Each palletizing robot's column needs four M12 fixing points on the outside of its steel walls, 400 a year in all. In transport they take eye bolts with a pull of up to 3.4 kN. Two of them also face each other across a 107 kg counterweight. There a bolt passes through the fixing point and a 13.5 mm hole in the wall, and enters the weight 30 mm inside the wall's outer face, to hold it during service. At the other two the wall behind is closed. The walls are 6 and 8 mm thick, too thin for a full M12 thread.

The walls are too thin to tap, so the thread needs a local thickening. A round boss suits it: it is turned, tapped and parted from S235 bar in one go, may be welded on at any turn about its axis, and takes a fillet all round, 88 mm long. The two for the service bolts must be centred on their 13.5 mm holes within 0.75 mm, or the bolt will not pass the wall.

At 28 mm across it leaves 8 mm of steel round the M12 thread. It is 14 mm high, a little over one thread diameter, which is ample for 3.4 kN. The thread goes right through, so the same boss serves for eye bolts and for the service bolts.

Each service bolt carries half the weight, 525 N, 30 mm inside the boss. That bends an M12 core with 525 x 30 / 94 = 168 N/mm², which a class 8.8 bolt stands.

One limit remains: where the wall is closed, an eye bolt's thread may be no longer than 14 mm. A standard M12 eye bolt has 20.5 mm and needs a 7 mm spacer there.

The part in build123d (millimetres):

```python
"""Lashing boss."""

from build123d import *

EDGE = 0.5  # lead-in chamfer
BOSS_D = 28
BOSS_H = 14
BOSS_THREAD = 12


def eased(points):
    """A half section (r, z), anticlockwise, with a lead-in chamfer on each outside corner."""
    out = []
    for before, here, after in zip(points[-1:] + points, points, points[1:] + points[:1]):
        a, b = Vector(here) - Vector(before), Vector(after) - Vector(here)
        if here[0] and a.cross(b).Z > 0 and min(a.length, b.length) > 2.5 * EDGE:
            out += [tuple(Vector(here) + way.normalized() * EDGE)[:2] for way in (-a, b)]
        else:
            out.append(here)
    return out


def stepped(outside, inside=None, z=0):
    """The half section of a round piece that starts at z; outside and inside are rising steps (diameter, up to z)."""
    def wall(steps):
        starts = [z] + [top for _, top in steps]
        return [(d / 2, h) for (d, top), low in zip(steps, starts) for h in (low, top)]
    return wall(outside) + wall(inside or [(0, outside[-1][1])])[::-1]


def half_section(points):
    with BuildSketch(Plane.XZ) as section:
        Polygon(*points, align=None)
    return section.sketch


BOSS = eased(stepped([(BOSS_D, BOSS_H)]))

with BuildPart() as boss:
    revolve(half_section(BOSS), Axis.Z)
    Hole(BOSS_THREAD / 2)  # tapped for an eye bolt in transport

result = boss.part
```
